A robot cleaner's fan must reach at least 900 Pa at 16,000 rpm. This part is its bladed rotor, driven directly by the motor. Distances are forward from the chamber's back wall.

- The chamber is 13.4 mm deep, and its side wall comes within 26.3 mm of the axis. Two screw heads of the motor, 5 mm across and centred 8 mm from the axis, stand 2.1 mm out of its back wall.
- The motor's knurled shaft, 2.3 mm across, enters from behind and ends at 9.1 mm. It gives 8 mN·m, and 14 while running up. Seen from the front it turns anticlockwise.
- A separate front ring with an inlet 23.4 mm across will close the passages. Its inner face lies at 10.6 mm, and it has grooves 0.4 mm deep for the blades' edges.
- Fine dust passes the filter now and then.
- 50,000 a year.

Pressure comes from tip speed. The blades end 47.9 mm across, where they run at 40 m/s, and ½ × 1.2 × 40² gives about 960 Pa, only 7% above the need and still to be measured. The chamber would take hardly more: the disc, 50 mm across, leaves 1.3 mm to the side wall at its tightest point, and 0.6 mm to the screw heads behind it.

The blades stand 6.6 mm clear between disc and ring. Round the inlet that opens about 490 mm², a little more than the inlet's own 430 mm², so the air isn't throttled as it turns. Nine blades sweep back at 17° to 23° to the tangent, and at 18° at their tips. Their edges run 0.4 mm further, into the ring's grooves, to be welded there.

The part is moulded in ABS. The disc's rim runs at 42 m/s. By itself the disc is stressed to at most density × speed², 1,050 × 42² = 1.9 MPa. The blades weigh a little less than the disc and at most double that, to 3.8 MPa. ABS bears about 40, so the disc can be 1.3 mm thin. The hub grips 7.9 mm of shaft by a press fit on the knurl. A gate on the hub fills the blades evenly, which helps balance.

CAD program (CadQuery, mm):

```python
"""Impeller. z points rearward, and the chamber's back wall is at z = 15."""

import math
import cadquery as cq

DRAFT = 1
PRESS = 0.04
IMPELLER_D = 50
EYE_D = 24
BLADES = 9
IMPELLER_Z = (3, 4.4, 11, 12.3)  # shroud and back disc
FAN_MOTOR = dict(d=27.7, length=32.6, boss=10, shaft=2.3, screws=8, thread=2.5, tabs=9)


def polar(radius, angle):
    return radius * math.cos(math.radians(angle)), radius * math.sin(math.radians(angle))


def vanes():
    """Swept back, 17 to 23 degrees to the tangent, 18 at the tip. Their edges are welded into grooves of the shroud."""
    z0, z1 = IMPELLER_Z[2] + 0.2, IMPELLER_Z[1] - 0.4
    vane = (
        cq.Workplane("XY", origin=(0, 0, z0))
        .moveTo(*polar(EYE_D / 2 + 1.5, 6))
        .threePointArc(polar(18, 49), polar(IMPELLER_D / 2 - 1.7, 87))
        .offset2D(0.65)
        .extrude(z1 - z0, taper=DRAFT)
    )
    return [vane.rotate((0, 0, 0), (0, 0, 1), 360 * k / BLADES) for k in range(BLADES)]


r, (_, front, disc, back) = IMPELLER_D / 2, IMPELLER_Z
bore = (FAN_MOTOR["shaft"] - PRESS) / 2

impeller = (
    cq.Workplane("XZ")
    .polyline([
        (bore, front + 1.5),
        (2.4, front + 1.5),
        (2.8, disc - 1.2),
        (5, disc),
        (r, disc),
        (r, back),
        (2.8, back),
        (2.7, back + 1.5),
        (bore, back + 1.5),
    ])
    .close()
    .revolve(360, (0, 0, 0), (0, 1, 0))
)
for vane in vanes():
    impeller = impeller.union(vane)

result = impeller
```
